A rack device's ear hangs on two fixed plastic studs, and one of these nuts clamps it on each. Technicians spin it on by hand, and some finish with a tool.

Measured from the stud's base:
- plain neck, 6 mm across, up to 1.1 mm;
- right-handed M6 × 1 thread from there to the tip at 16.5 mm, crest 5.9 mm;
- front face of the ear at 5.5 mm at most; its slot is 7 mm high.

Requirements:
- Hold 840 N of pull and bear 1 N m.
- Accept a PZ2 bit, a flat blade and a 10 mm socket.
- Run up without an ear, it must stop on the neck, never on the stud's tip.
- The next nut's axis may be 12.7 mm away. Length up to 26 mm.
- Non-conductive, indoors to 40 °C.
- 1,000,000 a year, at low cost. The shop moulds (no unscrewing cores), turns, mills, stamps and drills.

A million insulating nuts a year point to moulding, and PA6-GF30 gives the thread its strength. The mould pulls along the axis. Without an unscrewing core it leaves a plain drafted bore, and the lathe cuts the M6 thread. The flutes carry no mark, since it would catch on this pull: a round one 1.6 mm across, sunk 0.1 mm at its middle, would be almost 0.3 mm deep at its sides. No requirement needs it.

The bore is 17.2 mm deep. With no ear, its 6.6 mm bevelled mouth stops on the neck 0.8 mm from the base. The tip then reaches 15.7 mm in and stays clear of the floor.

An 11.8 mm collar leaves 0.9 mm to the next nut. Even if the slot runs right across it, about 32 mm² still bears on the ear, so 840 N gives 26 MPa.

The 21 mm length gives fingers a barrel to turn. The barrel is a 10 mm hexagon for the socket, with a shallow flute along each flat that leaves about 1.4 mm of wall outside the thread. The end has a cross recess 2.8 mm deep, crossed by a 1.3 mm slot, with a 1 mm floor between recess and bore.

CAD program (CadQuery, mm):

```python
"""Thumb nut. z = 0 is the face that clamps the ear, not the stud's base; the driver recess is at the top."""

from math import cos, radians, tan
import cadquery as cq

DRAFT = 0.5
PITCH = 1
FLANK = 30
STUD_ROOT = 4.7
NUT_CREST = 5.15
NUT_ROOT = 6.05
ROOT_FLAT = 0.16
NUT_LONG, COLLAR_D, COLLAR = 21, 11.8, 2.2
HEX, HEX_END, SHOULDER, NOSE_D, NOSE_DRAFT, NOSE_R = 10, 17.8, 19.3, 8.8, 3, 0.4
FLUTE_R, FLUTE_DEEP, FLUTE_START, FLUTE_DRAFT = 1.8, 0.5, 5.8, 0.6
BORE_DEEP, BORE_R, MOUTH_D, THREAD_TURNS = 17.2, 0.4, 6.6, 16
CROSS_D, CROSS_CORE, WING, WING_ANGLE, CORE_ANGLE = 5.3, 2.5, 1.1, 26.5, 6
SLOT, SLOT_DEEP, RECESS_DRAFT = 1.3, 1.2, 2
CROSS_DEEP, STAR_LONG, STAR_WIDE = 2.8, 3.6, 1.6


def slope(angle):
    return tan(radians(angle))


def thread_groove(root_d, open_d):
    """One turn of the thread's groove, from its root to the diameter where it opens."""
    root, mouth = root_d / 2, open_d / 2
    half = ROOT_FLAT / 2 + abs(mouth - root) * slope(FLANK)
    helix = cq.Workplane(obj=cq.Wire.makeHelix(PITCH, PITCH, root))
    groove = (
        cq.Workplane("XZ")
        .polyline([(root, -ROOT_FLAT / 2), (mouth, -half), (mouth, half), (root, ROOT_FLAT / 2)])
        .close()
        .sweep(helix, isFrenet=True, transition="transformed")
    )
    return groove.rotate((0, 0, 0), (0, 0, 1), 270)


def driver_recess():
    # wings
    recess = cq.Workplane("XY").rect(CROSS_D, WING).extrude(CROSS_DEEP, taper=RECESS_DRAFT)
    recess = recess.union(cq.Workplane("XY").rect(WING, CROSS_D).extrude(CROSS_DEEP, taper=RECESS_DRAFT))
    # core
    recess = recess.union(
        cq.Workplane("XY")
        .transformed(rotate=(0, 0, 45))
        .rect(CROSS_CORE, CROSS_CORE)
        .extrude(CROSS_DEEP, taper=CORE_ANGLE)
    )
    for turn in (45, 135):  # flutes between the wings, for the ribs of the bit
        recess = recess.union(
            cq.Workplane("XY")
            .transformed(rotate=(0, 0, turn))
            .polyline([(STAR_LONG / 2, 0), (0, STAR_WIDE / 2), (-STAR_LONG / 2, 0), (0, -STAR_WIDE / 2)])
            .close()
            .extrude(CROSS_DEEP, taper=CORE_ANGLE)
        )
    cone = cq.Solid.makeCone(CROSS_D / 2, CROSS_D / 2 - CROSS_DEEP * slope(WING_ANGLE), CROSS_DEEP)
    recess = recess.intersect(cq.Workplane(obj=cone))
    # slot
    return recess.union(cq.Workplane("XY").rect(COLLAR_D, SLOT).extrude(SLOT_DEEP, taper=RECESS_DRAFT))


def make_nut_blank():
    """The thumb nut as it leaves the mould."""
    # barrel
    barrel = (
        cq.Workplane("XY", origin=(0, 0, COLLAR))
        .polygon(6, HEX / cos(radians(30)))
        .extrude(NUT_LONG - COLLAR, taper=DRAFT)
    )
    # bevelled corners and nose
    corner, tip = HEX / 2 / cos(radians(30)), NOSE_D / 2 - (NUT_LONG - SHOULDER) * slope(NOSE_DRAFT)
    outline = (
        cq.Workplane("XZ")
        .polyline([(0, 0), (COLLAR_D, 0), (corner, HEX_END), (NOSE_D / 2, SHOULDER), (tip, NUT_LONG), (0, NUT_LONG)])
        .close()
        .revolve(360, (0, 0, 0), (0, 1, 0))
        .edges(">Z")
        .fillet(NOSE_R)
    )
    collar = cq.Solid.makeCone(COLLAR_D / 2, COLLAR_D / 2 - COLLAR * slope(DRAFT), COLLAR)
    blank = barrel.intersect(outline).union(cq.Workplane(obj=collar))

    # flutes
    flute_end = cq.Workplane("XY").sphere(FLUTE_R)
    flute = cq.Workplane("XY").circle(FLUTE_R).extrude(NUT_LONG)
    for tool in (flute_end, flute):
        tool = tool.rotate((0, 0, 0), (0, 1, 0), -FLUTE_DRAFT)
        tool = tool.translate((HEX / 2 + FLUTE_R - FLUTE_DEEP, 0, FLUTE_START))
        for turn in range(30, 390, 60):
            blank = blank.cut(tool.rotate((0, 0, 0), (0, 0, 1), turn))

    # bore
    mouth, crest = MOUTH_D / 2, NUT_CREST / 2
    bore = (
        cq.Workplane("XZ")
        .polyline([(0, 0), (mouth, 0), (crest, mouth - crest), (crest - BORE_DEEP * slope(DRAFT), BORE_DEEP), (0, BORE_DEEP)])
        .close()
        .revolve(360, (0, 0, 0), (0, 1, 0))
        .edges(">Z")
        .fillet(BORE_R)
    )
    recess = driver_recess().rotate((0, 0, 0), (1, 0, 0), 180).translate((0, 0, NUT_LONG))
    return blank.cut(bore).cut(recess)


nut, groove = make_nut_blank(), thread_groove(NUT_ROOT, STUD_ROOT + ROOT_FLAT)
for turn in range(-1, THREAD_TURNS):  # ISO 261 M6
    nut = nut.cut(groove.translate((0, 0, turn * PITCH)))

result = nut
```
